With this part the thumb unlocks a vacuum's dust bin and pushes it along its runner, with up to 40 N; 100,000 a year. Heights are from the bin's shroud end and distances from its axis: it rocks 12 degrees on two 2 mm pins, 62 mm out at 57.8 mm, in lugs 4 mm thick centred 31.7 mm either side; two 4.6 mm coil springs press on it there at 63.7 mm, 58 mm out. The runner passes between the lugs, its arched back of 34 mm radius about a line 38 mm out, with a 2 mm wall and a window whose door-side edge, at 46.4 mm, must hold the bin home. The whole bin may be 185 mm front to back, of which 73 mm lie behind the axis.

A thin thumb fin and a small hook on one piece call for stiffness, so I mould it in 30 per cent glass-filled nylon. An arched band 2.3 mm thick bridges the runner with 2 mm of air. Each end has a pocket that straddles its lug, so the pin is held on both sides.

The fin reaches 93 mm out, 17 mm beyond the band, which is enough for a thumb. It is 2.4 mm thick. With 40 N acting 12 mm from its root and only 20 mm of width working, it sees 40 × 12 × 6 / (20 × 2.4²) = 25 MPa, and a 1.5 mm fillet eases the root.

The hook is 10 mm wide and bites 2 mm. Rocking lifts its tip by 2.4 mm. Its face is raked 30 degrees, since a square one would shove the bin back about 1.5 mm on its way out. A slope on the other side lets it ride in when the bin goes home.

CAD program (CadQuery, mm):

```python
"""Lever."""

from math import radians, sqrt, tan
import cadquery as cq

DRAFT = 0.5
PLAY = 0.25
RIB = 1.5
RUNNER_Y, RUNNER_R = 38, 34  # centre and radius of its arched back
LUG_X = (29.7, 33.7)
EYE_R = 2.7
LAND = 0.4
LEVER_PIN = dict(d=2, length=9, knurl=1.8)
LEVER_X, LEVER_Y, LEVER_Z, SKIRT_Z, STEP_Y = 36.2, (58, 67), (53, 66.5), (42.5, 63.3), 61
ARCH_X, ARCH_R, BLEND_R = 27, (RUNNER_R + 2, RUNNER_R + 4.3), 1.5
FIN_X, FIN_Y, FIN_Z, FIN_T, FIN_TILT = 34.4, 93, 57.8, 2.4, 7.5  # reach of the fin
AXLE_Y, ROCK, HOOK_W, HOOK_BITE, HOOK_Z, HOOK_RAKE = 62, 12, 10, 2, 45.2, 30  # pivot and hook


def lever_hollow():
    """The room behind the lever: a tunnel for the runner, between two pockets."""
    # Pockets for the lugs, eased above so that the lever can rock
    reach, depth = EYE_R + PLAY, 10
    flare = 2 * depth * tan(radians(DRAFT))
    width, height = LUG_X[1] - LUG_X[0] + 2 * PLAY, LEVER_Z[1] - FIN_Z + reach
    middle = (sum(LUG_X) / 2, depth - AXLE_Y - reach, LEVER_Z[1] - height / 2)
    pocket = (
        cq.Workplane("XZ", origin=middle)
        .rect(width + flare, height + flare)
        .extrude(depth, taper=DRAFT)
    )
    eased = (
        cq.Workplane("YZ", origin=(0, -AXLE_Y, FIN_Z))
        .transformed(rotate=(0, 0, ROCK))
        .moveTo(0, (reach + 12) / 2)
        .rect(20, 12 - reach)
        .extrude(LEVER_X)
    )
    pockets = pocket.cut(eased).mirror("YZ", union=True)
    tunnel = (
        cq.Workplane("XY")
        .moveTo(0, -RUNNER_Y)
        .circle(ARCH_R[0])
        .extrude(LEVER_Z[1] + 1)
        .intersect(
            cq.Workplane("XY")
            .moveTo(0, -(FIN_Y + RUNNER_Y) / 2)
            .rect(2 * ARCH_X, FIN_Y - RUNNER_Y)
            .extrude(LEVER_Z[1] + 1)
        )
    )
    return pockets.union(tunnel)


(back, face), (bottom, top), crown = LEVER_Y, LEVER_Z, RUNNER_Y + ARCH_R[1]
fin = (
    cq.Workplane("XY", origin=(0, -face, FIN_Z))
    .transformed(rotate=(FIN_TILT, 0, 0))
    .workplane(offset=-FIN_T / 2)
    .moveTo(-FIN_X, 1)
    .threePointArc((0, face - FIN_Y), (FIN_X, 1))
    .close()
    .extrude(FIN_T)
    .edges("%CIRCLE")
    .fillet(1)
)

# Arched band between two ends, with a sloping top, a round skirt and the thumb's fin
joint = sqrt(ARCH_R[1] ** 2 - (face - RUNNER_Y) ** 2)  # where the arch leaves the ends
plan = (
    cq.Sketch()
    .segment((-LEVER_X, 0), (-LEVER_X, -face))
    .segment((-joint, -face))
    .arc((0, -crown), (joint, -face))
    .segment((LEVER_X, -face))
    .segment((LEVER_X, 0))
    .close()
    .assemble()
    .vertices(cq.selectors.BoxSelector((-FIN_X, -face - 1, -1), (FIN_X, -face + 1, 1)))
    .fillet(4)
    .reset()
)
profile = (
    cq.Workplane("YZ")
    .polyline([(-STEP_Y, top), (-back, top), (-back, 0), (-crown - 0.5, 0), (-crown - 0.5, SKIRT_Z[1])])
    .close()
    .extrude(LEVER_X + 1, both=True)
)
elevation = (
    cq.Sketch()
    .segment((-LEVER_X - 0.5, top + 1), (-LEVER_X - 0.5, bottom))
    .segment((1 - ARCH_X, bottom))
    .arc((0, SKIRT_Z[0]), (ARCH_X - 1, bottom))
    .segment((LEVER_X + 0.5, bottom))
    .segment((LEVER_X + 0.5, top + 1))
    .close()
    .assemble()
    .vertices(cq.selectors.BoxSelector((-FIN_X, bottom - 1, -1), (FIN_X, bottom + 1, 1)))
    .fillet(2)
    .reset()
)
skirt = cq.Workplane("XZ").placeSketch(elevation).extrude(FIN_Y)
band = (
    cq.Workplane("XY", origin=(0, 0, FIN_Z))
    .placeSketch(plan)
    .extrude(16, both=True, taper=2 * DRAFT)
    .intersect(profile)
    .intersect(skirt)
)
band = band.edges().filter(lambda e: e.Center().y < 1 - face and e.Center().z > SKIRT_Z[1] - 1).fillet(1.8)
band = band.edges().filter(lambda e: e.Center().y < 1 - face and e.Center().z < bottom + 0.1).fillet(0.8)


def round_ends(half):
    """Round the outer edges of both ends, above or below the parting level."""
    return (
        half.edges()
        .filter(
            lambda e: abs(e.Center().x) > LEVER_X - 1
            and e.Center().y < -back - 1
            and abs(e.Center().z - FIN_Z) > 1
        )
        .fillet(0.5)
    )


# The draft changes sides at the fin's level, so each half is rounded by itself
above = cq.Workplane("XY", origin=(0, 0, FIN_Z)).rect(3 * LEVER_X, 3 * FIN_Y).extrude(top)
band = round_ends(band.intersect(above)).union(round_ends(band.cut(above)), tol=1e-4)


def at_fin_root(edge):
    """Whether an edge lies where the fin meets the band."""
    point = cq.Vertex.makeVertex(*edge.positionAt(0.5).toTuple())
    return all(point.distance(body.val()) < 0.001 for body in (band, fin))


lever = band.union(fin).edges().filter(at_fin_root).fillet(BLEND_R)

# A flute along each end sets off its raised lip
flute = cq.Workplane("YZ").moveTo(-STEP_Y - 1.2, top + 0.6).circle(1.5).extrude(LEVER_X, both=True)
lever = lever.cut(flute).cut(lever_hollow())

# Hook that locks the bin home, raked so that the load draws it in, with a lead-in below
tip, root = RUNNER_Y + RUNNER_R - HOOK_BITE, crown - RIB
hook = (
    cq.Workplane("YZ")
    .polyline([
        (-tip, HOOK_Z),
        (-root, HOOK_Z + (root - tip) * tan(radians(HOOK_RAKE))),
        (-root, HOOK_Z - LAND + tip - root),
        (-tip, HOOK_Z - LAND),
    ])
    .close()
    .extrude(HOOK_W / 2, both=True)
)
lever = lever.union(hook).intersect(skirt)

# Holes for the pins
pins = cq.Workplane("YZ").moveTo(-AXLE_Y, FIN_Z).circle(LEVER_PIN["d"] / 2).extrude(LEVER_X + 1, both=True)
result = lever.cut(pins)
```
